At both ends of a concrete screed's arm, a 20 mm pin turns in two bronze bushes, and this part houses them. The arm's two side plates leave 208 mm between their inner faces. Each bush is 25 mm long and 25 mm in outside diameter, with a flange 34 mm across and 3 mm thick that runs against the side plate. At one end of the arm the part is held by plates close to its ends; at the other only by two 4 mm plates centred 44 mm either side of its middle. Their holes are cut to suit.

The joint swings slowly by 15 degrees each way and must take 1.3 kN m of sideways twist. It works in wet concrete and grit, and has to be greased from outside. 400 a year are needed.

Length comes first: 208 mm less two 3 mm flanges and 1 mm of side play leaves 201 mm. The bushes' centres are then 176 mm apart, so the twist loads each with 1,300 / 0.176 = 7.4 kN.

The outside is 36 mm, which backs the whole 34 mm flange. The worst place is the end held at 44 mm, where the tube overhangs 42 mm from the plate's face to the bush's centre. That makes 311 N m on 3,515 mm³, or 88 MPa, easy for S355.

It is turned from thick-walled tube with 0.5 mm chamfers that lead the bushes in. The 25 mm bore runs right through and is reamed after welding, so both seats line up in spite of the heat. An M6 hole at the middle takes a grease nipple, and the open space round the pin feeds both bushes from it.

The model, in CadQuery:

```python
"""Pivot tube. Takes a bush at each end; one tube at each end of the arm. z runs along the tube, from one end."""

import cadquery as cq

LEAD_IN = 0.5
ARM_BUSH_D = 25
PIVOT_TUBE_D = 36
BUSH_FLANGE = 3
ARM_HALF = 110
ARM_T = 6
ARM_IN = ARM_HALF - ARM_T
PIVOT_TUBE_L = 2 * (ARM_IN - BUSH_FLANGE - 0.5)


tube = (
    cq.Workplane("XY")
    .circle(PIVOT_TUBE_D / 2)
    .circle(ARM_BUSH_D / 2)
    .extrude(PIVOT_TUBE_L)
    .faces("|Z")
    .edges()
    .chamfer(LEAD_IN)
)
tube = tube.cut(
    cq.Workplane("YZ", origin=(0, 0, PIVOT_TUBE_L / 2)).circle(6 / 2).extrude(PIVOT_TUBE_D)  # M6 for a grease nipple
)

result = tube
```
